A small DC motor drives a reduction gear, and we need the toothed piece on its shaft. Measure from the motor's mounting face. The plain steel shaft is 1.5 mm across and ends 3.9 mm above that face.

It drives a nylon wheel of 50 teeth, module 0.3, 20 degree pressure angle, profile shift -0.45, on 9.0 mm centres at 5:1. The wheel's teeth lie from 2.5 to 3.8 mm above the face. The motor is inserted with this piece already on it, through a hole 4.5 mm wide that is closed 4.2 mm above the face. The case's deck fills the first 2 mm round the shaft.

Stall torque is 6.3 mN m, free speed 14,500 rpm, and the drive reverses constantly. It runs in grease. Quantity: 50,000 a year.

At 5:1 against 50 teeth this gear has ten. Ten standard teeth would be undercut, so I shift the profile by +0.45, which matches the wheel's -0.45 and keeps the 9.0 mm centres. The tips come to 3.87 mm and pass the 4.5 mm hole.

The load is light: 6.3 mN m at 1.5 mm radius is 4.2 N. Free-cutting brass is enough, turned and hobbed from bar, and it runs well against nylon.

It is 1.9 mm long, from 2.0 mm above the mounting face to the shaft's end. That covers the wheel's whole face.

The wall under the teeth is only 0.52 mm, too thin for a set screw or a key, so the gear is pressed on. The bore is 1.48 mm, 0.02 under the shaft. That stretches the bore by 1.3%, past yield but far from what brass can stretch before it cracks. Both bore ends are chamfered to start the press straight.

CAD program (build123d, mm):

```python
"""Motor pinion. Its origin is on the axis, in its lower end, 2.0 mm above the motor's mounting face."""

from collections import namedtuple
from math import acos, cos, degrees, pi, radians, tan
from build123d import *

BORE_CHAMFER = 0.15
PRESSURE_ANGLE = 20
BACKLASH = 0.015
Gear = namedtuple("Gear", "module teeth shift backlash", defaults=[BACKLASH])
MOTOR_PINION = Gear(0.3, 10, 0.45)
SHAFT_GRIP = 0.02
MOTOR_PINION_L = 1.9
MOTOR_SHAFT_D = 1.5
BASE = (Align.CENTER, Align.CENTER, Align.MIN)
MOTOR_PINION_BORE = MOTOR_SHAFT_D - SHAFT_GRIP


def tip_d(gear):
    return gear.module * (gear.teeth + 2 + 2 * gear.shift)


def root_d(gear):
    return gear.module * (gear.teeth - 2.5 + 2 * gear.shift)


def tooth_points(gear, tip=None, grow=0.0):
    """Root, foot, middle and tip of one involute flank, as (radius, half angle). grow: added all round."""
    alpha, pitch_r = radians(PRESSURE_ANGLE), gear.module * gear.teeth / 2
    base_r, root_r, tip_r = pitch_r * cos(alpha), root_d(gear) / 2 + grow, (tip or tip_d(gear)) / 2 + grow
    thickness = gear.module * (pi / 2 + 2 * gear.shift * tan(alpha)) - gear.backlash + 2 * grow

    def half(r):
        a = acos(min(base_r / r, 1))
        return degrees(thickness / (2 * pitch_r) + tan(alpha) - alpha - tan(a) + a)

    foot_r = max(base_r, root_r)
    return [(r, half(r)) for r in (root_r, foot_r, (foot_r + tip_r) / 2, tip_r)]


def toothed(gear, tip=None, grow=0.0):
    """A spur gear's outline, with a tooth on +x."""
    root, foot, middle, top = tooth_points(gear, tip, grow)
    step, edges = 360 / gear.teeth, []
    for k in range(gear.teeth):
        def at(point, side, turn=k * step):
            return Vector(point[0], 0).rotate(Axis.Z, turn + side * point[1])
        for side in (-1, 1):
            edges.append(Edge.make_three_point_arc(at(foot, side), at(middle, side), at(top, side)))
            if foot != root:
                edges.append(Edge.make_line(at(root, side), at(foot, side)))
        edges.append(Edge.make_three_point_arc(at(top, -1), at(top, 0), at(top, 1)))
        edges.append(Edge.make_three_point_arc(at(root, 1), at((root[0], step / 2), 1), at(root, -1, (k + 1) * step)))
    face = Face(Wire(edges))
    return face if face.normal_at().Z > 0 else -face


def bore_edges(builder):
    return builder.edges().filter_by(GeomType.CIRCLE).filter_by(lambda e: e.is_closed).sort_by(SortBy.RADIUS)[:2]


with BuildPart() as part:
    extrude(toothed(MOTOR_PINION), amount=MOTOR_PINION_L)
    Cylinder(MOTOR_PINION_BORE / 2, MOTOR_PINION_L, align=BASE, mode=Mode.SUBTRACT)
    chamfer(bore_edges(part), BORE_CHAMFER)

result = part.part
```
